The yoke carries a toy's tilting turret, and you have its left half, x > 0. Datum: pan axis on top of the hull's collar, front at -y, in mm.

Below, it slides onto a neck 30 across, with grooves 27 apart from z = 0 to 2.6. The right half meets it at x = 0 and brings screws at (y, z) = (-28, 5.2) and (26, 5.2), through nests 5 across that end at x = -1.2.

The tilt axis runs along x at y = 20, z = 31. A fixed gear sector sits there. Its 14 mm hub ends at x = 24.9 and continues as a hexagon key, 7 across flats, to x = 33; a 2.6 screw from outside pulls it in. A round cap, 39 across, covers this at x = 35.

The turret's belly, 49 wide, swings from 6° down to 24° up. At those limits its underside is at z = 12.8 over y = -21, and z = 9.3 over y = 35. Its body passes 21 above the tilt axis. Its tail, 66 wide, comes closer: with the barrel level, the tail's lower front corner lies 16 behind the axis and 11 above it, so it swings past at a radius of 19.4. A hand on the barrel presses 93 N on the front limit and lifts the axis with 76 N. Yearly need: 60,000.

The hand load tries to tear the tilt axis upward while the belly pushes down in front, so the shell needs a path between the two. A 1.5 mm rib crosses the floor behind the neck and climbs inside the cheek to the axis. The front stop, 1.8 mm thick, has a web up to the cheek's roof. The front lip is rounded at 2 mm and doubled from below where it runs into the cheek.

It is an ABS moulding with 1.25 mm walls, parted at x = 0. The belly's well is cut to x = 25, leaving 0.5 mm beside the turret. Its edges lean 3.2°, so core and cavity can shut there.

The floor thickens to 2.3 mm where it enters the neck's grooves. At the tilt axis a hexagon socket, 7.1 mm across flats, keeps the sector from turning, and a 2.9 mm hole lets the screw draw it home. Two posts with webs take the screws from the right half.

The model, in CadQuery:

```python
"""Yoke left."""

from math import cos, pi, radians, sin, tan
import cadquery as cq


def polar(radius, angle, about=(0, 0)):
    return about[0] + radius * cos(radians(angle)), about[1] + radius * sin(radians(angle))


WALL = 1.25
ETCH = 0.35
DRAFT = 1.0
FINE_DRAFT = 0.6
SHUT_OFF = 3.2  # lean of a window's edge, where the halves of the mould shut on each other
CORNER = 0.6  # radius at the foot of the round bosses that stand free inside the shell: half a wall
PILOT, PILOT_DEPTH, CLEAR, LEAD_IN = 2.05, 20, 2.9, 0.3
POST = 4.8
WELL_FLOOR = 2.0
NEST = 1.2
YOKE_TILT = (20, 31)
YOKE_FLOOR = 0.1
YOKE_HALF = 35
YOKE_WELL = 25
CAP_R = 19.5
YOKE_BASE = [(-36, YOKE_FLOOR), (35, YOKE_FLOOR, 4, 4), (37, 6, 5, 5), (37, 15), (-39, 15, 5, 5), (-39, 6, 5, 5)]
YOKE_CHEEK = [(-34, 6), (36, 6, 2, 2), (36, 31), (12, 47, 2, 2), (-34, 15)]
YOKE_OPENING = (-35.8, 45, 8, 56)  # between the cheeks, in y and z
YOKE_OPENING_R, LIP_PAD, LIP_PAD_X = 2, (-39, -33, 12, 14), 14  # the front lip is rounded, and doubled from below (in y and z), where it runs into each cheek
YOKE_PANEL, YOKE_SCREWS = [(-26, 13), (-6, 13), (-4, 29)], [(-28, 5.2), (26, 5.2)]
PAN_JOURNAL = 30
PAN_FLATS = 27
TRUNNION = 14
TRUNNION_KEY = 7
NECK_PLATE = 2.3  # the yoke's floor where it enters the neck's grooves
YOKE_RIB_Y, CHEEK_RIB_X = (16, 17.5), YOKE_WELL + 0.5  # a rib behind the neck ties the trunnions to the floor; the inner edge of the cheeks' ribs
YOKE_RIB = [(0, 1), (0, 11.5), (23, 11.8), (CHEEK_RIB_X, 14.3), (CHEEK_RIB_X, 24), (YOKE_HALF, 24), (YOKE_HALF, 1)]  # in x and z
TILT_STOPS = [(-22, -20.2, 12.8), (34.4, 36.2, 9.3)]
TILT_STOP_X = 18
STOP_WEB_Y = (TILT_STOPS[0][0] + 0.35, TILT_STOPS[0][1] - 0.35)  # carries the front stop up to the cheek's roof
SECTOR_END = YOKE_HALF - WELL_FLOOR


def oblong(u0, u1, v0, v1, about=(0, 0)):
    return [(about[0] + u, about[1] + v) for u, v in ((u0, v0), (u1, v0), (u1, v1), (u0, v1))]


def hexagon(flats, about=(0, 0)):
    return [polar(flats / 2 / cos(pi / 6), 60 * k, about) for k in range(6)]


def grown(outline, by):
    """A counterclockwise polygon with every side moved outward."""
    corners = []
    for a, b, c in zip(outline[-1:] + outline[:-1], outline, outline[1:] + outline[:1]):
        m = cq.Vector(b[1] - a[1], a[0] - b[0], 0).normalized()
        n = cq.Vector(c[1] - b[1], b[0] - c[0], 0).normalized()
        out = (m + n) * (by / (1 + m.dot(n)))
        corners.append((b[0] + out.x, b[1] + out.y))
    return corners


def gain(length, draft=FINE_DRAFT):
    return abs(length) * tan(radians(draft))


def tapered(outline, small, big, draft=FINE_DRAFT):
    """A drafted extrusion along x: the outline (in y and z) lies at station small and grows toward station big."""
    near = [cq.Vector(small, *p) for p in outline]
    far = [cq.Vector(big, *p) for p in grown(outline, gain(big - small, draft))]
    sides = [(near[k - 1], near[k], far[k], far[k - 1]) for k in range(len(near))]
    faces = [cq.Face.makeFromWires(cq.Wire.makePolygon(corners, close=True)) for corners in (near, far, *sides)]
    return cq.Workplane(obj=cq.Solid.makeSolid(cq.Shell.makeShell(faces)))


def peg(centre, d, small, big, draft=FINE_DRAFT):
    """A boss or cored hole along x: d across at station small, growing toward station big."""
    length = abs(big - small)
    return cq.Workplane(obj=cq.Solid.makeCone(
        d / 2, d / 2 + gain(length, draft), length, cq.Vector(small, *centre), cq.Vector(big - small, 0, 0)
    ))


def faceted(outline, inset=0.0):
    """A faceted body up to the yoke's outer face, its rim drafted away from x = 0. inset gives the room inside a wall."""
    planes = [(cq.Vector(YOKE_HALF, 0, 0), cq.Vector(1, 0, 0))]
    for a, b in zip(outline, outline[1:] + outline[:1]):
        out = cq.Vector(0, b[1] - a[1], a[0] - b[0]).normalized()
        planes.append((cq.Vector(0, *a[:2]), out + cq.Vector(gain(1, DRAFT), 0, 0)))
        if len(a) > 2:
            planes.append((cq.Vector(YOKE_HALF - a[3], *a[:2]), out * a[3] + cq.Vector(a[2], 0, 0)))
    block = cq.Workplane("YZ", origin=(-5, 0, 0)).rect(200, 200).extrude(100)
    for at, normal in planes:
        normal = normal.normalized()
        plane = cq.Plane(origin=at - normal * inset, normal=normal)
        block = block.cut(cq.Workplane(plane).rect(600, 600).extrude(600))
    return block


def post(centre, tip, root, web):
    """A screw post with its pilot hole, which has a lead-in."""
    r, floor = PILOT / 2, tip + PILOT_DEPTH
    socket = (
        cq.Workplane("XZ", origin=(0, *centre))
        .polyline([
            (floor, 0), (floor, r - gain(PILOT_DEPTH)), (tip + LEAD_IN, r),
            (tip, r + LEAD_IN), (tip - 0.1, r + LEAD_IN), (tip - 0.1, 0),
        ])
        .close()
        .revolve(360, (0, 0, 0), (1, 0, 0))
    )
    return peg(centre, POST, tip, root).union(web).cut(socket)


def yoke_body(inset=0.0):
    ear = peg(YOKE_TILT, 2 * (CAP_R - 0.6 - inset), YOKE_HALF - inset, -5, DRAFT)
    return faceted(YOKE_BASE, inset).union(faceted(YOKE_CHEEK, inset)).union(ear)


# The well in which the turret swings
well = (
    tapered(oblong(*YOKE_OPENING), YOKE_WELL, -1, SHUT_OFF)
    .faces(">X").edges("<Y").fillet(YOKE_OPENING_R)
)

# The opening for the neck, whose flats slide into the neck's two grooves and bear at their ends
radius, flat = PAN_JOURNAL / 2 + 0.15, PAN_FLATS / 2 + 0.2
half = flat - gain(radius + 1 - (radius ** 2 - flat ** 2) ** 0.5, SHUT_OFF)
neck = tapered(oblong(-half, half, -2, 3), radius + 1, -1, SHUT_OFF).intersect(
    cq.Workplane("XY", origin=(0, 0, -4)).circle(radius).extrude(9)
)

plate = tapered(oblong(-20, 20, YOKE_FLOOR, YOKE_FLOOR + NECK_PLATE), 0, YOKE_HALF)
stops = [tapered(oblong(y0, y1, YOKE_FLOOR, top), TILT_STOP_X, YOKE_HALF) for y0, y1, top in TILT_STOPS]  # meet the turret under its side wall
rib = tapered(oblong(*YOKE_RIB_Y, 0, YOKE_TILT[1]), 0, YOKE_HALF).intersect(
    cq.Workplane("XZ").polyline(YOKE_RIB).close().extrude(-YOKE_TILT[0])
)
web = tapered(oblong(*STOP_WEB_Y, 0, YOKE_TILT[1]), CHEEK_RIB_X, YOKE_HALF)
pad = tapered(oblong(*LIP_PAD), LIP_PAD_X, YOKE_HALF).cut(well)

key = peg(YOKE_TILT, TRUNNION_KEY + 4, YOKE_WELL, YOKE_HALF).cut(
    tapered(hexagon(TRUNNION_KEY + 0.1, YOKE_TILT), SECTOR_END, YOKE_WELL)
)  # holds the tilt sector still
thrust = peg(YOKE_TILT, TRUNNION + 3, YOKE_WELL, YOKE_HALF).cut(
    peg(YOKE_TILT, TRUNNION - 0.2, YOKE_HALF, YOKE_WELL)
)
posts = [
    post(at, -NEST, YOKE_HALF, tapered(oblong(-2, 2, -4.5, 0, at), 0.1, YOKE_HALF))
    for at in YOKE_SCREWS
]

# The room inside the walls, open at x = 0, less all that stands in it
room = yoke_body(WALL).union(cq.Workplane("YZ").rect(200, 200).extrude(-20)).union(well)
for feature in (plate, rib, web, pad, *stops, key, thrust, *posts):
    room = room.cut(feature)

panel = cq.Workplane("YZ", origin=(YOKE_HALF - ETCH, 0, 0)).polyline(YOKE_PANEL).close().extrude(ETCH + 1)
yoke = yoke_body().cut(room).cut(neck).cut(panel)

# The feet of the round bosses that stand free
yoke = (
    yoke.edges("%CIRCLE")
    .filter(lambda e: abs(e.Center().x - (YOKE_HALF - WALL)) < 0.001 and TRUNNION_KEY / 2 < e.radius() < TRUNNION / 2)
    .fillet(CORNER)
)

clearance = (
    cq.Workplane("YZ", origin=(YOKE_WELL, 0, 0))
    .center(*YOKE_TILT)
    .circle(CLEAR / 2)
    .extrude(YOKE_HALF + 1 - YOKE_WELL)
)
result = yoke.cut(clearance)
```
